This beam spans the frame of a manual pipetting workstation and carries the ball rail on which the pipetting head traverses. Take the rail's mounting plane, the underside and mid-length as datums. The frame's seats are 308 mm apart; each end is held by three M4 screws, 7 mm ahead of the rail plane at heights 7, 28 and 44. The rail is 42 mm wide, centred at height 28, with M4 threads 7 mm deep in two rows 23 mm apart, every 40 mm from x −140 to 140. A flat gate plate lies on the front face, held by M4 screws at x ±40, height 28, and covers x ±72 from height 12 up. A catch hangs below on M4 screws at x ±9, 7.5 mm ahead of the rail plane. The head twists the beam with 20 N m, 77 mm from either end, and its tips, 172 mm below the beam's middle, may move 0.1 mm. Room is 15.5 mm deep and 60 mm high. 300 a year.

Twist decides this part. A 15 x 50 mm steel section has a torsion constant of about 45,600 mm⁴. With 20 N m acting 77 mm from one end it turns 0.00032 rad, which moves the tips 0.06 mm. Aluminium, with a third of the shear stiffness, would move them about 0.17 mm and miss the limit.

The depth of 15 mm nearly fills the room in front of the rail. The height of 50 mm backs the whole rail, which covers heights 7 to 49.

Sixteen M4 screws pass through from the front into the rail. Their heads sit in 4.5 mm counterbores, so the gate plate lies flat over them. The ends have threads 9.5 mm deep for the frame screws, and the underside has two threads for the catch.

Flat bar is milled front face first, then the ends and underside are tapped in a jig. Zinc plating protects the steel.

The part in CadQuery (millimetres):

```python
"""Beam. y = 0 is the front face and the rail's mounting plane is y = 15; z = 0 is the underside, x = 0 mid-length.
BEAM_END_HOLES and CROSS_Z are places in the whole workstation, where the beam's origin lies at BEAM_Y, BEAM_Z."""

import cadquery as cq

FRAME_X = 154
BEAM_Y, BEAM_T, BEAM_Z, BEAM_H = 110, 15, 190, 50
BEAM_END_HOLES = [(118, 197), (118, 218), (118, 234)]
CROSS_Z = 218
CROSS_HOLES = [(40 * i - 140, v) for i in range(8) for v in (-11.5, 11.5)]
GATE_HOLES = (-40, 40)
CATCH_HOLES = [(-9, BEAM_T / 2), (9, BEAM_T / 2)]
PITCH = {3: 0.5, 4: 0.7, 5: 0.8, 6: 1, 7: 0.5, 8: 1.25, 12: 1.5}
CLEARANCE = {3: 3.4, 4: 4.5, 5: 5.5, 6: 6.6}
CAP_HEAD = {3: 5.5, 4: 7, 5: 8.5, 6: 10}
SIDES = (-1, 1)


def tap(body, plane, points, d, depth):
    return (
        body.copyWorkplane(cq.Workplane(plane))
        .pushPoints(points)
        .cboreHole(round(d - PITCH[d], 1), d, depth, depth + 2 * PITCH[d])
    )


part = (
    cq.Workplane("XY")
    .box(2 * FRAME_X, BEAM_T, BEAM_H, centered=(True, False, False))
    .copyWorkplane(cq.Workplane("XZ"))
    .pushPoints([(x, CROSS_Z - BEAM_Z + v) for x, v in CROSS_HOLES])
    .cboreHole(CLEARANCE[4], CAP_HEAD[4] + 1, 4.5)
    .copyWorkplane(cq.Workplane("XZ"))
    .pushPoints([(x, CROSS_Z - BEAM_Z) for x in GATE_HOLES])
    .hole(4)
)

underside = cq.Plane(origin=(0, 0, 0), xDir=(1, 0, 0), normal=(0, 0, -1))
part = tap(part, underside, [(x, -y) for x, y in CATCH_HOLES], 4, 7.5)

for s in SIDES:
    end = cq.Plane(origin=(s * FRAME_X, 0, 0), xDir=(0, s, 0), normal=(s, 0, 0))
    part = tap(part, end, [(s * (y - BEAM_Y), z - BEAM_Z) for y, z in BEAM_END_HOLES], 4, 9.5)

result = part
```
